Users of a small bench cutter set its guides many times in a session, and this screw, 6,000 a year, tightens the clamp by finger alone, to about 300 N. From the deck surface as datum, it bears on a clamp hub 8.5 mm across at 12 mm height, passes a 4.3 mm hole and a spring with a 4.4 mm bore, and enters an M4 thread in cast aluminium that runs from 2.3 mm above the deck to 6 mm below it; the tip should not come out underneath.

Free-cutting steel bar suits a small part that is turned, threaded, knurled and parted off, and blackening finishes it.

The shank is 16 mm long. Of that, 9.7 mm spans clamp and spring, and 6.3 mm sits in the aluminium, about one and a half diameters. The tip stops 4 mm below the deck, 2 mm short of the thread's end. A 0.5 mm chamfer helps it start.

The head is 9 mm across, enough to cover the hub, and 6 mm high for two fingers. Its diamond knurl has 24 teeth each way, 0.2 mm deep, which grips without cutting the skin. Both rims are chamfered by 0.3 mm.

CAD program (FreeCAD, mm):

```python
"""Thumbscrew. M4, with a diamond-knurled head; the origin lies under the head."""

import math

import FreeCAD as App
import Part
from FreeCAD import Vector

KNOB_D, KNOB_H, KNOB_CHAMFER, KNURL_TEETH, KNURL_DEPTH, KNURL_TWIST = 9, 6, 0.3, 24, 0.2, 40
THREAD_D = 4
THREAD_L = 16
TIP_CHAMFER = 0.5

teeth = []
for n in range(2 * KNURL_TEETH):
    radius = KNOB_D / 2 - KNURL_DEPTH * (n % 2)
    angle = math.pi * n / KNURL_TEETH
    teeth.append(Vector(radius * math.cos(angle), radius * math.sin(angle), 0))
profile = Part.makePolygon(teeth + [teeth[0]])
spine = Part.Wire([Part.makeLine(Vector(0, 0, 0), Vector(0, 0, KNOB_H))])

screw = Part.makeCylinder(KNOB_D / 2, KNOB_H)
rims = [e for e in screw.Edges if isinstance(e.Curve, Part.Circle)]
screw = screw.makeChamfer(KNOB_CHAMFER, rims)
for twist in (KNURL_TWIST, -KNURL_TWIST):
    helix = Part.makeHelix(KNOB_H * 360 / abs(twist), KNOB_H, 1, 0, twist < 0)
    pipe = Part.BRepOffsetAPI.MakePipeShell(spine)
    pipe.setAuxiliarySpine(Part.Wire(helix.Edges), True, 0)
    pipe.add(profile)
    pipe.build()
    pipe.makeSolid()
    screw = screw.common(pipe.shape())

thread = Part.makeCylinder(THREAD_D / 2, THREAD_L, Vector(0, 0, -THREAD_L))
tip = [e for e in thread.Edges if e.CenterOfMass.z < -THREAD_L + TIP_CHAMFER]
thread = thread.makeChamfer(TIP_CHAMFER, tip)

result = screw.fuse(thread)
Part.show(result)
```
